Barrel of a pneumatic cylinder, in which the piston runs and round which the user straps magnetic switches.
- The two end covers have their mounting shoulders 115 mm apart. Measured inward from its shoulder, each has a groove wall at 17.5 mm, a floor of 23 mm diameter and 0.8 mm width, then a 45 degree flank up to a 24.96 mm spigot. A lip of the cover can be closed over whatever lies on the flank.
- The piston seal needs a smooth 25 H8 bore and travels at up to 1.5 m/s.
- A magnet of 24.4 mm diameter on the piston must be sensed from outside.
- Pressure: 10 bar, proof 15 bar, which also pulls the covers apart with 736 N.
- Damp cleaning, indoors.
- It stays within the covers' 30 mm flats.
- Yearly need: 20,000.

The wall must pass a magnetic field, resist damp and be soft enough to roll. Annealed 304 stainless does all three; as drawn it is hard and slightly magnetic. I buy cold-drawn tube that was annealed after its last draw, cut it to 115 − 2 × 17.5 = 80 mm and hone the bore. Each mouth then gets a 20 degree lead-in, 25.9 mm wide at the end, because the piston seal is 25.5 mm across before it enters and a sharp edge would shave it. This lead-in is (25.9 − 25) / 2 / tan 20° = 1.2 mm long and lies wholly in the end that is rolled down later, where it leaves the tip thinner than the wall.

A wall of 0.75 mm gives 26.5 mm outside. Proof pressure causes 1.5 × 25 / (2 × 0.75) = 25 MPa of hoop stress, and the 736 N adds 12 MPa along the tube. The magnet runs 1.05 mm below the outer surface.

A screw thread would cut most of this wall away. Instead each end is rolled down after fitting, with a 1 mm outer radius, so that it lies on the cover's 45 degree flank and its tip reaches the groove's floor. The lip then holds it from outside. Metal on metal would leak at 10 bar, and the spigot is loose in the bore, so a bead of elastic sealant goes into each cover's groove before the tube is fitted. Both ends are alike, so the tube fits either way round.

The part in build123d (millimetres):

```python
"""Tube. As rolled into both covers; the origin is its middle."""

import math
from build123d import *

BORE = 25  # H8
STROKE = 50
BODY_LENGTH = 65 + STROKE  # between the mounting shoulders
TUBE_WALL = 0.75
TUBE_D = BORE + 2 * TUBE_WALL
TUBE_BEND = 1  # outer radius where the end is rolled down
TUBE_TIP = 0.5  # the rolled end lies this wide on its groove's floor
CRIMP_AT = 17.5  # the groove's wall; the straight tube butts here
CRIMP_FLOOR_D, CRIMP_FLOOR = 23, 0.8  # its flat floor; a 45 degree flank follows
FLANK_AT = CRIMP_AT + CRIMP_FLOOR
CRIMP_END = FLANK_AT + (BORE - CRIMP_FLOOR_D) / 2


def tan(degrees):
    return math.tan(math.radians(degrees))


def on_rolled_end(d):
    """The point of that diameter on the outside of the tube's rolled end, measured from the cover's shoulder."""
    tip, knee = FLANK_AT - TUBE_TIP, CRIMP_END - TUBE_WALL * tan(45 / 2)
    return d, tip + (knee - tip) * (d - CRIMP_FLOOR_D) / (TUBE_D - CRIMP_FLOOR_D)


end = [(BORE, CRIMP_END), (CRIMP_FLOOR_D, FLANK_AT), on_rolled_end(CRIMP_FLOOR_D), on_rolled_end(TUBE_D)]
with BuildPart() as tube:
    with BuildSketch(Plane.XZ) as wall:
        with BuildLine():
            Polyline((BORE / 2, 0), *[(d / 2, BODY_LENGTH / 2 - z) for d, z in end], (TUBE_D / 2, 0))
            mirror(about=Plane.XZ)
        make_face()
        fillet([v for v in wall.vertices().group_by(Axis.X)[-1] if abs(v.Y) > 1], TUBE_BEND)
    revolve(axis=Axis.Z)

result = tube.part
```
